In a robot's wrist, a small pinion shaft runs in a double-row ball bearing, 32 mm outside, that sits flush in an aluminium wall. Gear forces of up to 3 kN at peak try to push the bearing out, and this part holds it in by its outer ring. At the tighter of its two places, a gear hub of 22 mm turns through the part on the shaft's axis, and the gear's teeth run 12 mm off the wall; two M5 threads lie opposite each other on a 44 mm circle. The room is filled with fluid grease. 4,000 are needed a year.

The part must press on the outer ring all round and touch nothing that turns. A 27 mm bore overlaps the 32 mm ring by 2.5 mm and clears the 22 mm hub by the same amount.

Depth is tight. With 5 mm of plate and a 5 mm M5 cap head, 2 mm remain to the gear's teeth, so it can't be much thicker. The body is 40 mm across, with two 14 mm wide ears for the screws, blended in with 2 mm radii.

The weakest section is beside the bore, where two strips of 6.5 × 5 mm carry the bending between the screws. At 3 kN I get about 18.9 Nm / 54 mm³ = 350 MPa. That is about the yield point of C45, so in that steel the part would have no margin at peak load; mild steel would yield well before. I therefore make it of S700MC sheet, also 5 mm thick, which yields at 700 MPa, twice the stress. The part must still be tested at peak load. It is laser-cut, tumbled and blackened.

CAD program (CadQuery, mm):

```python
"""Bearing keeper. Bears all round on the outer ring of a hypoid pinion's thrust bearing"""

import cadquery as cq

CLEAR = {3: 3.4, 4: 4.5, 5: 5.5, 6: 6.6, 8: 9, 10: 11, 12: 13.5, 16: 17.5}
KEEPER = (40, 27, 5)  # outside, bore, thickness of the S700MC sheet
KEEPER_PITCH = 44

outside, bore, thick = KEEPER
keeper = (
    cq.Workplane("XY")
    .circle(outside / 2)
    .extrude(thick)
    .union(cq.Workplane("XY").slot2D(KEEPER_PITCH + 14, 14).extrude(thick))
)
# the four inner corners where the ears leave the ring
keeper = (
    keeper.edges("|Z")
    .edges(cq.selectors.BoxSelector((-outside / 2, -8, -1), (outside / 2, 8, thick + 1)))
    .fillet(2)
)
keeper = (
    keeper.faces(">Z")
    .workplane(origin=(0, 0, 0))
    .hole(bore)
    .faces(">Z")
    .workplane(origin=(0, 0, 0))
    .rarray(KEEPER_PITCH, 1, 2, 1)
    .hole(CLEAR[5])
)

result = keeper
```
